On the right of a tracked robot's hull, this piece guides and adjusts the front idler wheel that tensions the track. Take the wheel's axis as datum. The axle's foot is 39.9 mm high and 15.9 mm thick, lies flat on the hull's side, and reaches 17 mm ahead of the axis and 23 mm behind. It is a 46 mm disc with flats above, below and in front. Its 26 mm neck runs outboard. Its front end has an M8 thread, level with the axis and 8 mm from the hull. The foot must travel 7 mm forward and 22 mm back, be drawn forward by hand tools from the front, and stay put.

Track pull is at worst 2.6 kN rearward and 1.2 kN down, acting 96 mm outboard of the hull. The hull's nose is an arc of 62 mm radius, centred 18 mm behind and 30 mm below the axis. The hull's side has four M6 threads: 10 mm behind the axis and 58 below, 55 behind and 12 above, 140 behind and 12 above, 140 behind and 70 below. The track starts 36 mm from the hull, and a deck rail begins 160 mm behind the axis. Stowed, the robot's arm comes down to 37 mm above the axis, over this piece. It works in mud; 50 a year.

The foot has to slide, yet not be prised off the hull by a pull 96 mm outboard. So I trap it: a pocket 40 mm high and 16 mm deep faces the hull, and a 27 mm slot lets only the neck through. The lips left over the foot are 16 mm thick.

An M8 screw from the front pulls the foot forward. Its head bears on a 5 mm wall, where 2.6 kN shears π × 13 × 5 = 204 mm², only 13 MPa.

The piece is milled from 6061 plate and anodised. At 32 mm thick it stays 4 mm clear of the track. Behind and below the slide it is hollowed from the hull side to a 4 mm skin. Its front follows the hull's nose but for one swelling, and the outer edge has a 12 mm radius so that rubble slides off. Four M6 screws, sunk 11 mm, hold it on. Shallow flutes cross the rim on the hull side.

The slide's front lies 7.5 mm ahead of the foot's toe. With only 7 mm, the toe's corners would meet the slide's rounded ones after 6.7 mm of travel.

The slide's upper front corner thus reaches √(36² + 43.5²) + 6.5 = 63.0 mm from the nose's centre, past the hull's 62 mm arc. So the piece swells there in an arc of 30 mm radius, centred 5 mm ahead of the axis and 2 mm below. That leaves a 3.3 mm wall and stands at most 4.2 mm proud of the hull's nose. No flute crosses the swelling, as it would cut into the slide. A whole nose of 66 mm radius would also wall the corner in, but would rise to 36 mm above the axis, only 1 mm under the stowed arm. This one stays level with the hull's top at 32 mm, 5 mm under the arm.

The model, in FreeCAD:

```python
"""Right fairing.

Drawn in the robot's frame: y runs rearward, z up, and the right side is at -x. The idler's axis lies at y = -490, z = 270,
and the hull's side at x = -194. The left fairing is built first, then mirrored.
"""

import FreeCAD as App
import Part
from FreeCAD import Vector
from math import acos, atan2, cos, degrees, hypot, radians, sin, tan

CLEAR = {3: 3.4, 4: 4.5, 5: 5.5, 6: 6.6, 8: 9, 10: 11}  # ISO 273
CAP_HEAD = {3: 5.5, 4: 7, 5: 8.5, 6: 10, 8: 13, 10: 16}  # ISO 4762
HULL_IN = 184
SIDE_T = 10
HULL_OUT = HULL_IN + SIDE_T
RAIL_OUT = 226
RAIL_FRONT = -330
FLOOR_Z = 115
DECK_Z, HOOD_Z = 302, 379
PROW = (-472, 240, 62)  # y, z and radius of the side plates' round noses
FAIRING_SCREWS, FAIRING_SINK = [(-435, 282), (-480, 212), (-350, 282), (-350, 200)], 11
FLUTE_W, FLUTE_DEPTH, FLUTE_Y = 7, 5, (-345, -390, -435, -475)
PROW_FLUTES = [(172, 5)]  # angle and width; one near 130 degrees would cut into the slide
IDLER = (-490, 270)


def polar(r, angle, about=(0, 0)):
    return (about[0] + r * cos(radians(angle)), about[1] + r * sin(radians(angle)))


def joined(bends):
    """The face inside corners and three-point arcs that straight lines join."""
    edges = []
    for bend, following in zip(bends, [*bends[1:], bends[0]]):
        if len(bend) == 3:
            edges.append(Part.Arc(*bend).toShape())
        if (bend[-1] - following[0]).Length > 1e-6:
            edges.append(Part.LineSegment(bend[-1], following[0]).toShape())
    return Part.Face(Part.Wire(edges))


def wraps(circles):
    """Where a band, laid anticlockwise round circles (u, v, radius), meets each, and how far it wraps it, in degrees."""
    leave = [degrees(atan2(b[1] - a[1], b[0] - a[0]) - acos((a[2] - b[2]) / hypot(b[0] - a[0], b[1] - a[1]))) for a, b in zip(circles, [*circles[1:], circles[0]])]
    return [(start, (end - start) % 360) for start, end in zip([leave[-1], *leave], leave)]


def band(circles):
    """The face inside that band."""
    bends = []
    for c, (start, sweep) in zip(circles, wraps(circles)):
        if c[2]:
            bends.append([Vector(*polar(c[2], start + sweep * k / 2, c), 0) for k in range(3)])
        else:
            bends.append([Vector(c[0], c[1], 0)])
    return joined(bends)


def rect(u0, u1, v0, v1, r):
    return rounded([(u0, v0), (u1, v0), (u1, v1), (u0, v1)], r)


def rounded(points, r):
    """A polygon of corners (u, v), all rounded to one radius."""
    corners = [Vector(u, v, 0) for u, v in points]
    bends = []
    for before, p, after in zip([corners[-1], *corners], corners, [*corners[1:], corners[0]]):
        a, b = (before - p).normalize(), (after - p).normalize()
        half = a.getAngle(b) / 2
        leg = r / tan(half)
        bends.append([p + a * leg, p + (a + b).normalize() * (r / sin(half) - r), p + b * leg])
    return joined(bends)


def slot(a, b, w):
    return band([(*a, w / 2), (*b, w / 2)])


def pad(axis, low, high, face):
    """Extrudes a face along the x or y axis; it is drawn in the other two, in the order x, y, z."""
    if axis == "X":
        place = App.Placement(Vector(low, 0, 0), App.Rotation(Vector(1, 1, 1), 120))
        way = Vector(1, 0, 0)
    else:
        place = App.Placement(Vector(0, low, 0), App.Rotation(Vector(1, 0, 0), 90))
        way = Vector(0, 1, 0)
    return face.transformed(place.toMatrix()).extrude(way * (high - low))


FLUTES = [slot((y, DECK_Z - FLUTE_DEPTH + FLUTE_W / 2), (y, DECK_Z + FLUTE_W), FLUTE_W) for y in FLUTE_Y]
FLUTES += [slot(*(polar(PROW[2] + out, angle, PROW) for out in (w / 2 - FLUTE_DEPTH, w)), w) for angle, w in PROW_FLUTES]
SLIDE_T, SLIDE_H, SLIDE_TOE, SLIDE_AHEAD, SLIDE_BACK, TENSION_SEAT = 16, 40, 17, 7.5, 22, -519.5  # the idler's foot and its travel, with 0.5 more ahead for the toe's corners
SWELLING = (-495, 268, 30)  # y, z and radius of the nose round the slide's upper front corner


def make_left_fairing():
    """Guides the idler's foot, which the tension screw draws forward."""
    part = pad("X", HULL_OUT, RAIL_OUT, band([PROW, SWELLING, PROW, (-460, 197, 35), (RAIL_FRONT + 30, 155, 0), (RAIL_FRONT + 30, DECK_Z, 0)]))
    rim = [e for e in part.Edges if e.BoundBox.XMin > RAIL_OUT - 0.1]
    part = part.makeFillet(12, rim)
    part = part.cut(Part.makeBox(RAIL_OUT - HULL_OUT, 40, HOOD_Z - FLOOR_Z, Vector(HULL_OUT, RAIL_FRONT, FLOOR_Z)))
    part = part.cut(pad("X", HULL_OUT, HULL_OUT + SLIDE_T, rect(IDLER[0] - SLIDE_TOE - SLIDE_AHEAD, IDLER[0] + 24 + SLIDE_BACK, IDLER[1] - SLIDE_H / 2, IDLER[1] + SLIDE_H / 2, 6.5)))
    part = part.cut(pad("X", HULL_OUT, RAIL_OUT, slot((IDLER[0] - SLIDE_AHEAD, IDLER[1]), (IDLER[0] + SLIDE_BACK, IDLER[1]), 27)))
    part = part.cut(pad("X", HULL_OUT, RAIL_OUT - 4, rounded([(-468, 174), (-362, 167), (-362, 212), (-336, 212), (-336, 270), (-362, 270), (-362, 292), (-423, 292), (-423, 270), (-440, 270), (-440, 245), (-468, 245)], 8.5)))
    for flute in FLUTES:
        part = part.cut(pad("X", HULL_OUT, HULL_OUT + SLIDE_T, flute))
    for y, z in FAIRING_SCREWS:
        part = part.cut(Part.makeCylinder((CAP_HEAD[6] + 1) / 2, FAIRING_SINK, Vector(RAIL_OUT, y, z), Vector(-1, 0, 0)))
        part = part.cut(Part.makeCylinder(CLEAR[6] / 2, RAIL_OUT - HULL_OUT, Vector(RAIL_OUT, y, z), Vector(-1, 0, 0)))
    part = part.cut(pad("Y", TENSION_SEAT - 20, TENSION_SEAT, slot((HULL_IN, IDLER[1]), (HULL_OUT + SLIDE_T / 2, IDLER[1]), 15)))
    part = part.cut(Part.makeCylinder(CLEAR[8] / 2, 10, Vector(HULL_OUT + SLIDE_T / 2, TENSION_SEAT, IDLER[1]), Vector(0, 1, 0)))
    return part.removeSplitter()


shape = make_left_fairing()

result = shape.mirror(Vector(0, 0, 0), Vector(1, 0, 0))
Part.show(result)
```
